Each of the drone's four booms is gripped between two flat decks, 42 mm apart. Design the gripping piece, ideally one shape used above and below the boom.

Distances run out along the boom from the craft's centre. The boom is a 38 mm tube, midway between the decks, that starts at 84 and has a 3.1 mm hole in its underside at 110. That hole is there to fix the boom's depth and roll. Both decks have holes for M3 screws at 93 and 127, 23 mm to either side. On one side each deck also has 6.4 mm openings at 102 and 118, through which a screwdriver and an M3 head can pass; the upper deck's lie across the boom from the lower deck's. The grip may use the length from 86 to 134.

Two rotors lift the boom with 100 N in all, 693 mm from the centre. 80,000 a year.

The shape is constant along the boom, so I extrude it and saw it into 44 mm lengths. Aluminium 6063-T6 extrudes well in thin sections.

Each half is a shell 1.8 mm thick with an upright lug 7 mm wide on either side, and reaches from the deck to 0.3 mm short of the boom's middle. The 0.6 mm left between the halves lets the screws draw them tight.

One lug has clearance holes at 102 and 118, the other threads. Turned over, the same part meets itself hole to thread, and the heads sit in the decks' openings. Threads at 93 and 127 take the deck screws.

The lift makes 100 N x 583 mm = 58 N m about the middle. Peak pressure on the boom is 6 x 58,300 / (38 x 44²) = 4.8 MPa, which is low.

A 3 mm hole at 110 takes a dowel that enters the boom's hole.

CAD program (FreeCAD, mm):

```python
"""Boom clamp."""

import math

import FreeCAD as App
import Part
from FreeCAD import Vector

BOOM_D = 38
M3_FREE = 3.4
DECK_Z = 21
CLAMP_FROM, CLAMP_TO, CLAMP_BOLTS, CLAMP_TAPS, CLAMP_Y, CLAMP_THREAD, CLAMP_GAP = 88, 132, (102, 118), (93, 127), 23, 12, 0.3
BOOM_DOWEL = 110
DOWEL_D = 3
CLAMP_WALL = 1.8
X = Vector(1, 0, 0)
SIDES = (1, -1)


def holes(shape, points, d, z0, z1):
    return shape.cut([Part.makeCylinder(d / 2, z1 - z0, Vector(x, y, z0)) for x, y in points])


def clamp_section():
    inner = BOOM_D / 2
    outer = inner + CLAMP_WALL
    y0, y1 = CLAMP_Y - 7 / 2, CLAMP_Y + 7 / 2
    corner, blend = 0.5, 1.5
    mid = corner * (1 - math.sqrt(0.5))

    # the blend touches the ring and the inner side of the pad
    blend_y = y0 - blend
    blend_z = math.sqrt((outer + blend) ** 2 - blend_y ** 2)
    ring_y = blend_y * outer / (outer + blend)
    ring_z = blend_z * outer / (outer + blend)
    a = (math.atan2(blend_z, blend_y) - math.pi) / 2
    bore_y = math.sqrt(inner ** 2 - CLAMP_GAP ** 2)

    def line(*points):
        return Part.LineSegment(*[Vector(CLAMP_FROM, y, z) for y, z in points]).toShape()

    def arc(*points):
        return Part.Arc(*[Vector(CLAMP_FROM, y, z) for y, z in points]).toShape()

    def pad(s):
        # from the bore, around the pad, to the ring
        return [
            line((s * bore_y, CLAMP_GAP), (s * y1, CLAMP_GAP)),
            line((s * y1, CLAMP_GAP), (s * y1, DECK_Z - corner)),
            arc((s * y1, DECK_Z - corner), (s * (y1 - mid), DECK_Z - mid), (s * (y1 - corner), DECK_Z)),
            line((s * (y1 - corner), DECK_Z), (s * (y0 + corner), DECK_Z)),
            arc((s * (y0 + corner), DECK_Z), (s * (y0 + mid), DECK_Z - mid), (s * y0, DECK_Z - corner)),
            line((s * y0, DECK_Z - corner), (s * y0, blend_z)),
            arc(
                (s * y0, blend_z),
                (s * (blend_y + blend * math.cos(a)), blend_z + blend * math.sin(a)),
                (s * ring_y, ring_z),
            ),
        ]

    bore = arc((-bore_y, CLAMP_GAP), (0, inner), (bore_y, CLAMP_GAP))
    ring = arc((ring_y, ring_z), (0, outer), (-ring_y, ring_z))
    return Part.Face(Part.Wire([bore] + pad(1) + [ring] + pad(-1)[::-1]))


taps = [(r, s * CLAMP_Y) for r in CLAMP_TAPS for s in SIDES]
clamp = clamp_section().extrude(X * (CLAMP_TO - CLAMP_FROM))
clamp = holes(clamp, [(r, -CLAMP_Y) for r in CLAMP_BOLTS], M3_FREE, 0, DECK_Z)
clamp = holes(clamp, [(r, CLAMP_Y) for r in CLAMP_BOLTS] + taps, 2.5, 0, DECK_Z)
clamp = holes(clamp, [(r, CLAMP_Y) for r in CLAMP_BOLTS], 3, 0, CLAMP_GAP + CLAMP_THREAD)
clamp = holes(clamp, taps, 3, DECK_Z - CLAMP_THREAD, DECK_Z)
clamp = holes(clamp, [(BOOM_DOWEL, 0)], DOWEL_D, 0, DECK_Z)

result = clamp
Part.show(result)
```
